- Gives a magnetic pick-up the speed of a spindle shaft and one reference mark a turn.
- Datum: rear face of the rear bearing's inner ring, z rearward.
- Shaft: 40.01 mm seat to z 4, thread M40×1.5 from z 7.
- Lock nut: 56 mm across, front face at z 5; it clamps this part against the bearing's inner ring, which is 49.7 mm across. Cage and outer ring must not be touched.
- Fixed sleeve round it: 68 mm bore, to z 7.
- Pick-up: reads steel teeth of module 0.5 and a separate reference track; its face stands 32.8 mm from the axis, z 0 to 10, and wants a gap of 0.3 mm.
- Speed: up to 26,000 rpm, in balance. The finished spindle is trimmed at the shaft's front face and by radial M3 screws in the lock nut, at z 12; they must stay within reach.
- Some bearing grease, no dust.
- 300 are needed a year.

A 0.3 mm gap under the pick-up puts the tooth tips at 65 mm diameter, which at module 0.5 makes 128 teeth. The wheel is turned from C45, its bore ground, then hobbed. The steel is magnetic and strong enough: the rim runs at 88 m/s, about 61 MPa of hoop stress in a free ring.

Only a 5 mm hub is clamped. Its front face is a 48 mm land, 1 mm high, that bears on the inner ring and holds the toothed disc off the cage.

Behind the hub the rim runs on for 3 mm round the lock nut, in a 57 mm recess. The reference track sits there and costs no shaft length: one tooth is milled away over those 3 mm and stays whole in front, so the speed track is unbroken. The missing piece, 0.02 g at 32 mm radius, puts the wheel about 0.6 g·mm out of balance, a pull of 4.5 N at 26,000 rpm. This is trimmed out on the finished spindle by the screws in the lock nut, which the rim, ending at z 8, leaves free.

CAD program (CadQuery, mm):

```python
"""Encoder wheel."""

import cadquery as cq

REAR_BORE = 40
REAR_NUT_D = 56
WHEEL_L = 5
WHEEL_MODULE = 0.5
WHEEL_TEETH = 128

WHEEL_D, WHEEL_HUB, INDEX_L, INDEX_W = WHEEL_MODULE * (WHEEL_TEETH + 2), 1, 3, 2  # one short tooth is the reference mark
WHEEL_ROOT = WHEEL_D / 2 - 2.25 * WHEEL_MODULE

tip, narrow, wide, back = WHEEL_D / 2 + 0.2 * WHEEL_MODULE, 0.35 * WHEEL_MODULE, 1.27 * WHEEL_MODULE, WHEEL_L + INDEX_L
bore_r, bore_chamfer = (REAR_BORE + 0.02) / 2, 0.3

wheel = (
    cq.Workplane("XZ")
    .polyline([
        (24, 0),
        (24, WHEEL_HUB),
        (WHEEL_D / 2, WHEEL_HUB),
        (WHEEL_D / 2, back),
        ((REAR_NUT_D + 1) / 2, back),
        ((REAR_NUT_D + 1) / 2, WHEEL_L),
        (bore_r + bore_chamfer, WHEEL_L),
        (bore_r, WHEEL_L - bore_chamfer),
        (bore_r, bore_chamfer),
        (bore_r + bore_chamfer, 0),
    ])
    .close()
    .revolve(360, (0, 0, 0), (0, 1, 0))
)

gap = (
    cq.Workplane("XY")
    .polyline([(WHEEL_ROOT, -narrow), (tip, -wide), (tip, wide), (WHEEL_ROOT, narrow)])
    .close()
    .extrude(back)
    .val()
)
gaps = (
    cq.Workplane("XY")
    .polarArray(0, 180 / WHEEL_TEETH, 360, WHEEL_TEETH)
    .eachpoint(lambda loc: gap.moved(loc))
)
wheel = wheel.cut(gaps)

# A round-ended slot out through the rim
notch = (
    cq.Workplane("XY", origin=(0, 0, WHEEL_L))
    .center(WHEEL_ROOT + INDEX_W / 2 + 15, 0)
    .slot2D(30 + INDEX_W, INDEX_W)
    .extrude(INDEX_L)
)

result = wheel.cut(notch)
```
